This frame holds the fine mesh of a pool robot's filter, with a foam sheet under it, as one unit that owners rinse and put back. Measure from the robot's centre at floor level.

It lies over a tray whose top is at z 67.5. The foam, a 6 mm sheet, fills z 67.5 to 73.5, and the polyester mesh, 0.5 mm thick, lies on it. A bead on the tray, 1.8 mm high, squeezes the foam by 30% all round, 3.8 to 5.2 mm in from the frame's rim and notches and 4.6 to 6 mm outside the pod's hexagon. Tray guides stand round (0, ±138) at R22.2 and round (±95, 0) at R23.2, on the inboard sides; wheel sockets 30 mm across rise behind them. Stay inside an oval of half axes 136 × 154, cut flat at x ±126.

A pod comes down through a hexagon, (±60, 60), (±60, -5), (±28.5, -55.5), R13, perhaps 3 mm off line. Its apron lands at z 76.5, 3.1 to 4.6 mm outside the hexagon, and must seal there. Stops in the lid end at z 76.7: ribs that reach 4 to 5 mm in over the frame's rim, and posts 6 mm across at (0, ±104).

A choked filter lifts the frame with about 145 N. Chlorinated water; 50,000 a year.

Owners lose or misplace loose mesh, so the frame is injection moulded straight onto it. Polypropylene suits chlorinated water and handling.

The top is a plate 2.5 mm thick, from the mesh at z 74 to z 76.5, which leaves 0.2 mm to the stops. A skirt 1.8 mm thick hangs from its rim down to the tray and makes a pocket that holds the foam. Notches of R23 and R24 at the top narrow by 1° of draft and clear the guides by 0.6 mm at the tray.

Four windows let the water through. The borders are 14.5 mm at the rim, where the stops press, and 9 mm from the hexagon, which gives the apron a flat landing. A 5 mm bar on the centreline divides the windows.

The inner opening is a funnel. It stands 3 mm outside the hexagon at the top and 0.6 mm at its foot, so it leads the pod in. The foot ends 0.6 mm above the tray, so the inner edge floats on the foam, which the tray's bead squeezes and which so pushes it up against the apron.

The model, in FreeCAD:

```python
"""Filter frame. The face that is moulded onto the mesh is z = 0."""

import math
import FreeCAD as App
import Part
from FreeCAD import Vector

FULL = 2.1  # fullness of the plan; 2 is an ellipse
END_Y, SIDE_X = 138.0, 95.0
SOCKETS = ((0, -END_Y), (0, END_Y), (-SIDE_X, 0), (SIDE_X, 0))
TRAY_TOP, MESH_Z, MESH_T, FRAME_TOP = 67.5, 73.5, 0.5, 76.5
FRAME_FACE = MESH_Z + MESH_T
FRAME_PLAN, FRAME_BORDER, FRAME_SKIRT = (134.0, 152.0, 123.5), 14.5, 1.8
FUNNEL, FUNNEL_FOOT, POD_BORDER = (0.6, 3.0), TRAY_TOP + 0.6, 9.0  # the frame's opening leads the pod in; measured from the tub's opening
END_NOTCH, SIDE_NOTCH = (23.0, 22.5), (24.0, 18.0)  # radius round the socket, half width of the way out
NOTCHES = tuple(zip(SOCKETS, (END_NOTCH, END_NOTCH, SIDE_NOTCH, SIDE_NOTCH)))
POD_CORNERS = ((-60, 60), (-60, -5), (-28.5, -55.5), (28.5, -55.5), (60, -5), (60, 60))  # of the opening in the tub
POD_R = 13.0
UP = Vector(0, 0, 1)


def oval(z, a, b, n):
    """A closed curve at height z: an ellipse, or a fuller one."""
    turns = [math.radians(15 * k + 7.5) for k in range(24)]
    reach = [(abs(math.cos(t)) ** n + abs(math.sin(t)) ** n) ** (-1 / n) for t in turns]
    points = [Vector(a * r * math.cos(t), b * r * math.sin(t), z) for t, r in zip(turns, reach)]
    curve = Part.BSplineCurve()
    curve.interpolate(Points=points, PeriodicFlag=True, Parameters=[float(k) for k in range(25)])
    return Part.Wire([curve.toShape()])


def across(points, y0, y1):
    """An (x, z) outline drawn out along y."""
    corners = [Vector(x, y0, z) for x, z in points]
    return Part.Face(Part.makePolygon(corners + corners[:1])).extrude(Vector(0, y1 - y0, 0))


def bowl(rows, inset, z0, z1):
    """An elliptic bowl with two flat sides, carried on to z0 and z1."""
    low, high = rows
    ends = []
    for z in (z0, z1):
        part = (z - low[0]) / (high[0] - low[0])
        ends.append([u + (v - u) * part - inset for u, v in zip(low[1:], high[1:])])
    (a0, b0, f0), (a1, b1, f1) = ends
    lean = (f1 - f0) / (z1 - z0)
    skin = Part.makeLoft([oval(z0, a0, b0, FULL), oval(z1, a1, b1, FULL)], True, True)
    low_x, high_x = f0 - lean, f1 + lean
    sides = ((low_x, z0 - 1), (high_x, z1 + 1), (-high_x, z1 + 1), (-low_x, z0 - 1))
    return skin.common(across(sides, -200, 200))


def rectangle(x0, x1, y0, y1, z):
    return Part.makePolygon([Vector(x0, y0, z), Vector(x1, y0, z), Vector(x1, y1, z), Vector(x0, y1, z), Vector(x0, y0, z)])


def block(xs, ys, z0, z1, draft):
    """A block that narrows from z0 to z1 by the draft."""
    d = abs(z1 - z0) * math.tan(math.radians(draft))
    wide = rectangle(xs[0], xs[1], ys[0], ys[1], z0)
    narrow = rectangle(xs[0] + d, xs[1] - d, ys[0] + d, ys[1] - d, z1)
    return Part.makeLoft([wide, narrow], True, True)


def post(at, d, z0, z1, draft):
    """A round post or hole, d across at z0; it narrows toward z1 by the draft."""
    high = abs(z1 - z0)
    direction = Vector(0, 0, math.copysign(1, z1 - z0))
    return Part.makeCone(d / 2, d / 2 - high * math.tan(math.radians(draft)), high, Vector(*at, z0), direction)


def outward(at):
    """The placement of a socket, with x pointing out of the frame."""
    return App.Placement(Vector(*at, 0), App.Rotation(UP, math.degrees(math.atan2(at[1], at[0]))))


def pod_outline(z, grow=0.0):
    """The six-sided opening in the tub, grown or shrunk."""
    corners = [Vector(x, y, z) for x, y in POD_CORNERS]
    radius = POD_R + grow
    arcs = []
    for i, corner in enumerate(corners):
        n0 = (corner - corners[i - 1]).normalize().cross(UP)
        n1 = (corners[(i + 1) % len(corners)] - corner).normalize().cross(UP)
        middle = n0 + n1
        centre = corner - middle * (POD_R / (1 + n0.dot(n1)))
        middle.normalize()
        arcs.append((centre + n0 * radius, centre + middle * radius, centre + n1 * radius))
    edges = []
    for i, arc in enumerate(arcs):
        edges.append(Part.Arc(*arc).toShape())
        edges.append(Part.LineSegment(arc[2], arcs[(i + 1) % len(arcs)][0]).toShape())
    return Part.Wire(edges)


def funnel(grow):
    """The room that the pod passes through, carried on above and below the frame."""
    foot, mouth = FUNNEL
    lean = (mouth - foot) / (FRAME_TOP - FUNNEL_FOOT)
    rows = [pod_outline(z, mouth + grow + lean * (z - FRAME_TOP)) for z in (TRAY_TOP - 2, FRAME_TOP + 2)]
    return Part.makeLoft(rows, True, True)


def filter_body(inset, z0, z1):
    """The filter's outline round the wheel sockets and the pod, as a drafted solid."""
    a, b, flat = FRAME_PLAN
    body = bowl(((TRAY_TOP, a, b, flat), (FRAME_TOP, a - 0.2, b - 0.2, flat - 0.2)), inset, z0, z1)
    for at, (r, half) in NOTCHES:
        way_out = block((0, 50), (-half - inset, half + inset), z1 + 1, z0 - 1, 1)
        way_out = way_out.transformed(outward(at).toMatrix())
        body = body.cut(post(at, 2 * (r + inset), z1 + 1, z0 - 1, 1)).cut(way_out)
    return body.cut(funnel(inset)).removeSplitter()


def filter_windows(z0, z1):
    """The openings over the mesh, with a rib between them at x = 0."""
    a, b, flat = FRAME_PLAN
    inset, high = FRAME_BORDER, z1 - z0
    windows = Part.Face(oval(z0, a - inset, b - inset, FULL)).extrude(Vector(0, 0, high))
    windows = windows.common(Part.makeBox(2 * (flat - inset), 400, high, Vector(inset - flat, -200, z0)))
    for at, (r, half) in NOTCHES:
        way_out = Part.makeBox(50, 2 * (half + inset), high, Vector(0, -half - inset, z0))
        way_out = way_out.transformed(outward(at).toMatrix())
        windows = windows.cut(Part.makeCylinder(r + inset, high, Vector(*at, z0))).cut(way_out)
    windows = windows.cut(Part.Face(pod_outline(z0, POD_BORDER)).extrude(Vector(0, 0, high)))
    windows = windows.cut(Part.makeBox(5, 400, high, Vector(-2.5, -200, z0)))
    return windows.removeSplitter()


def funnel_relief():
    """The funnel stops short of the tray and floats on the foam, which presses it to the pod's apron."""
    foot = Part.Face(pod_outline(TRAY_TOP - 1, FUNNEL[1] + FRAME_SKIRT))
    return foot.extrude(Vector(0, 0, FUNNEL_FOOT - TRAY_TOP + 1))


frame = filter_body(0, TRAY_TOP, FRAME_TOP)
frame = frame.cut(filter_body(FRAME_SKIRT, TRAY_TOP - 1, FRAME_FACE))
for window in filter_windows(MESH_Z, FRAME_TOP + 1).Solids:
    frame = frame.cut(window)
frame = frame.cut(funnel_relief()).removeSplitter()

result = frame.translated(Vector(0, 0, -FRAME_FACE))
Part.show(result)
```
